Design the pinion that sits on a 5 kW servo motor and drives a robot's slewing gear. All distances run along the shaft from the motor's flange. The shaft is Ø35, ends at 79 mm with an M8 thread, and has a key 10 mm wide. The wheel has 110 teeth of module 2, 20°, its axis lies 135 mm away, and its teeth stand from 111 to 135 mm. Because they are so far out, the housing holds a sealed ball bearing, 50 × 72 × 12, from 76 to 88 mm, which the pinion must run in. Beyond it the housing's bore is Ø66 and ends at 139 mm. The pinion carries 40 N m at peak and turns at up to 2,570 rpm, in grease. Backlash must stay small. We build 300 robots a year.

The teeth begin 30 mm past the end of the shaft, so the pinion is a sleeve and a gear in one piece. The sleeve takes the shaft from 34 mm on. A Ø50 seat carries the bearing against a Ø55 shoulder, so the 1.6 kN on the teeth doesn't bend the motor's shaft alone.

It has 25 teeth, from 109 to 137 mm, and overlaps the wheel by 2 mm at each side. Behind them a Ø42 neck, smaller than the Ø45 tooth root, lets the hob run out.

The steel is bought at 30 HRC. Bore and bearing seat are ground, and the teeth are hobbed last, from the bore, so they run true and need no hardening. The keyway is slotted into a relief groove at the bore's end. An M8 screw pulls the pinion against the shaft's end, with its head sunk 8 mm into the front face.

CAD program (FreeCAD, mm):

```python
"""J1 pinion."""

import math

import FreeCAD as App
import Part
from FreeCAD import Vector

CLEAR = {3: 3.4, 4: 4.5, 5: 5.5, 6: 6.6, 8: 9, 10: 11, 12: 13.5}
SEAT = {3: 6.5, 4: 8, 5: 10, 6: 11, 8: 15, 10: 18, 12: 20}  # counterbores

M180_SHAFT_D, M180_SHAFT = 35, 79
M180_KEY = (10, 3)  # ISO 773: width, height above the shaft
M180_KEYWAY_R = M180_SHAFT_D / 2 + M180_KEY[1] + 0.3


def polar(r, angle, z=0):
    return Vector(r * math.cos(math.radians(angle)), r * math.sin(math.radians(angle)), z)


PINION_BEARING = (50, 72, 12)
PINION_SHOULDER = 88


def turned(outside, inside):
    """A body of revolution about z, from (diameter, height) corners."""
    points = [Vector(d / 2, 0, z) for d, z in outside + inside[::-1]]
    face = Part.Face(Part.makePolygon(points + points[:1]))
    return face.revolve(Vector(0, 0, 0), Vector(0, 0, 1), 360)


def tooth_gaps(module, teeth, z0, z1, backlash):
    """What the hob takes out of the blank: involute gaps of 20 degrees, with a tooth on +x."""
    pitch_r, angle = module * teeth / 2, math.radians(20)
    base, root, tip = pitch_r * math.cos(angle), pitch_r - 1.25 * module, module * (teeth + 2) / 2 + 0.3

    def involute(r):
        a = math.acos(min(base / r, 1))
        return math.tan(a) - a

    def half(r):
        return math.degrees(math.pi / 2 / teeth - backlash / 2 / pitch_r + involute(pitch_r) - involute(r))

    def spline(points):
        curve = Part.BSplineCurve()
        curve.interpolate(points)
        return curve.toShape()

    radii = [base + (tip - base) * t for t in (0, 0.15, 0.4, 0.7, 1)]
    step, edges = 360 / teeth, []
    for k in range(teeth):
        at = 360 * k / teeth
        up, down = ([polar(r, at + side * half(r), z0) for r in radii] for side in (-1, 1))
        feet = [polar(root, a, z0) for a in (at - half(base), at + half(base), at + step - half(base))]
        edges += [
            Part.makeLine(feet[0], up[0]),
            spline(up),
            Part.makeLine(up[-1], down[-1]),
            spline(down),
            Part.makeLine(down[0], feet[1]),
            Part.makeLine(feet[1], feet[2]),
        ]
    toothed = Part.Face(Part.Wire(edges)).extrude(Vector(0, 0, z1 - z0))
    return Part.makeCylinder(tip + 2, z1 - z0, Vector(0, 0, z0)).cut(toothed)


def keyway(z0, z1):
    """ISO 773 keyway in a hub, on +x."""
    return Part.makeBox(M180_KEYWAY_R, M180_KEY[0], z1 - z0, Vector(0, -M180_KEY[0] / 2, z0))


MODULE, TEETH = 2, 25
GEAR_Z0, GEAR_Z1 = 109, 137
BACKLASH = 0.04  # off each tooth's thickness
TIP_D = MODULE * (TEETH + 2)

J1_SLEEVE, J1_KEYWAY_END, J1_RELIEF = 34, M180_SHAFT - 5, 43  # where the pinion's sleeve begins on the shaft; the keyway runs out in a relief groove
PINION_JOURNAL, PINION_NECK = (PINION_BEARING[0] + 0.01, PINION_SHOULDER - PINION_BEARING[2]), (42, PINION_SHOULDER + 3)  # diameter and start of the bearing's k5 seat, and of the hob's run-out

outside = [
    (48, J1_SLEEVE),
    (49, J1_SLEEVE + 0.5),
    (49, PINION_JOURNAL[1] - 2),
    PINION_JOURNAL,
    (PINION_JOURNAL[0], PINION_SHOULDER),
    (55, PINION_SHOULDER),
    (55, PINION_NECK[1]),
    PINION_NECK,
    (PINION_NECK[0], GEAR_Z0),
    (TIP_D, GEAR_Z0),
    (TIP_D, GEAR_Z1),
]
inside = [
    (M180_SHAFT_D + 2, J1_SLEEVE),
    (M180_SHAFT_D, J1_SLEEVE + 1),
    (M180_SHAFT_D, J1_KEYWAY_END),
    (J1_RELIEF, J1_KEYWAY_END),
    (J1_RELIEF, M180_SHAFT),
    (CLEAR[8], M180_SHAFT),
    (CLEAR[8], GEAR_Z1 - 8),
    (SEAT[8], GEAR_Z1 - 8),
    (SEAT[8], GEAR_Z1),
]

part = turned(outside, inside)
part = part.cut(tooth_gaps(MODULE, TEETH, GEAR_Z0, GEAR_Z1, BACKLASH))
part = part.cut(keyway(J1_SLEEVE, J1_KEYWAY_END))

result = part.removeSplitter()
Part.show(result)
```
